We need the base for the posts that hold a blasting robot's overhead beam. A square hollow post, 250 x 250 with an 8 mm wall, stands upright on it, and the post's axis is the datum. Beneath is a concrete floor that takes M20 anchors; you choose where they go, but a spanner must get round each nut beside the post. The beam pushes the post sideways with 1.3 kN, 6.2 m above the floor, from either side. Post and beam weigh about 5 kN on each base. Steel shot lies all round, and fitters handle the piece by its edges. The floor is free for 250 mm on every side of the axis. We build 40 a year.

The push makes 1.3 kN x 6.2 m = 8.1 kN m at the floor, so this is a plate in bending between post and anchors. It is laser-cut from 20 mm S235, which welds readily to the post.

Four holes of 23 for M20 anchors lie 163 from both centre lines. Each anchor of the pulled pair takes 8.1 / 0.326 / 2 = 12 kN. The holes are 38 outside the post's wall, which leaves room for weld, nut and spanner. Over that lever the plate sees 2 x 12 kN x 38 mm / (400 x 20² / 6) = 34 MPa, low for this steel.

The outline of 400 x 400 leaves 37 from hole centre to edge. Corners have a radius of 10, and all cut edges are broken by 0.25 for the hands.

The model, in CadQuery:

```python
"""Post foot."""

import cadquery as cq

EDGE_BREAK = 0.25  # on cut edges that lie open to the hand
POST_FOOT_T = 20

foot = (
    cq.Workplane("XY")
    .box(400, 400, POST_FOOT_T, centered=(True, True, False))
    .edges("|Z")
    .fillet(10)
    .faces(">Z")
    .workplane()
    .rarray(2 * 163, 2 * 163, 2, 2)
    .hole(23)  # floor anchors
    .faces("|Z")
    .edges()
    .chamfer(EDGE_BREAK)
)

result = foot
```
